- One of two equal hot bars that press together and weld the upright edge of a film sachet.
- Origin: on the sealing face, midway between the bar's two supports; mm.
- Seam: each draw of film is 160 long. Room from 120 below the origin to 64 above, and 14 sideways to the filling tube.
- Supports: two M5 studs with 9 mm threads from behind, 40 above and 40 below; their shoulders stand 20 behind the face.
- Force: 300 N at the lower stud and 85 N at the upper.
- Pressure wanted on the film: about 0.2 MPa.
- Heater: cartridge 6 x 100, 50 W. Its head is 8 across and 9 long, and its leads must leave backward. An M4 set screw from behind, level with the origin, holds it.
- Up to two M6 probes with 5 mm threads, from behind.
- Works at up to 150 °C, evenly along the seam; cut-out at 180 °C.
- 600 a year.

A 100 mm heater has to warm a 160 mm seam, so the bar is copper. It is 165 long, and 58 mm of it lies below the heater. If that part loses its share of the 50 W, 18 W, the drop is about 18 x 0.029 / (390 x 0.000240) = 6 K. Those 18 W also have to run down the heated length, where they gather over 89 mm: another 18 x 0.0445 / (390 x 0.000329) = 6 K. At full power the bar's foot is thus about 12 K cooler than its hottest point. Steel conducts about an eighth as well, so it would drop by about 95 K.

The bar reaches 105 below the origin and 60 above. Its middle is then 22.5 below, where the 300 and 85 N together act, so it presses evenly.

It is milled from bar, 18 x 20. Bevels of 1.5 mm narrow the face to 15. Three fine V-grooves, each 1 wide, run along it and leave 12 to press: 385 N / (12 x 165) = 0.19 MPa. Bevels of 3 mm would leave only 9 to press: 385 N / (9 x 165) = 0.26 MPa, about 30% above the pressure wanted.

The heater's bore lies 6 behind the face, which leaves depth behind it for the stud threads. It is gun drilled, and widened to 8.5 below for the heater's head; a 6 mm slot there lets the leads out at the back. The bar is nickel plated.

The model, in CadQuery:

```python
"""Seal bar. Its ribbed face is y = 0."""

import cadquery as cq

PITCH = {3: 0.5, 4: 0.7, 5: 0.8, 6: 1, 8: 1.25, 10: 1.5}
BAR_W = 18
BAR_T = 20
BAR_Z = (-105, 60)
BAR_STUD_PITCH = 80
BAR_HEATER_D, BAR_HEATER_Y, BAR_HEATER_Z, BAR_PROBE_ZS, HEATER_POCKET = 6, 6, -47, (-20, 20), 8.5
RIB_DEPTH = 0.5
BAR_RIBS = (-3, 0, 3)
BAR_BEVEL = 1.5
PROBE_THREAD = 5


def about(size):
    return -size / 2, size / 2


def tap(body, m, depth, points):
    """Blind tapped holes, drilled three pitches deeper than the thread."""
    pitch = PITCH[m]
    return body.pushPoints(points).cboreHole(m - pitch, m, depth, depth + 3 * pitch)


length = BAR_Z[1] - BAR_Z[0]
pocket = BAR_HEATER_Z - BAR_Z[0]

bar = (
    cq.Workplane("XY", origin=(0, 0, BAR_Z[0]))
    .box(BAR_W, BAR_T, length, centered=(True, False, False))
    .edges("|Z and <Y")
    .chamfer(BAR_BEVEL)
)

for x in BAR_RIBS:
    rib = (
        cq.Workplane("XY", origin=(0, 0, BAR_Z[0]))
        .polyline([(x - RIB_DEPTH, 0), (x + RIB_DEPTH, 0), (x, RIB_DEPTH)])
        .close()
        .extrude(length)
    )
    bar = bar.cut(rib)

heater = cq.Workplane("XY", origin=(0, BAR_HEATER_Y, BAR_Z[0]))
bar = bar.cut(heater.circle(BAR_HEATER_D / 2).extrude(length))
bar = bar.cut(heater.circle(HEATER_POCKET / 2).extrude(pocket))

# way out for the heater's lead
lead = (
    cq.Workplane("XZ", origin=(0, BAR_HEATER_Y, BAR_Z[0]))
    .slot2D(2 * pocket - 1, 6, 90)
    .extrude(-BAR_T)
)
bar = bar.cut(lead)

bar = (
    bar.faces(">Y")
    .workplane(origin=(0, BAR_T, 0))
    .pushPoints([(0, z) for z in about(BAR_STUD_PITCH)])
    .hole(5, BAR_T - BAR_HEATER_Y)
)
bar = tap(
    bar.faces(">Y").workplane(origin=(0, BAR_T, 0)),
    6,
    PROBE_THREAD + 1.6,
    [(0, z) for z in BAR_PROBE_ZS],
)
bar = (
    bar.faces(">Y")
    .workplane(origin=(0, BAR_T, 0))
    .pushPoints([(0, 0)])
    .hole(4, BAR_T - BAR_HEATER_Y)
)

result = bar
```
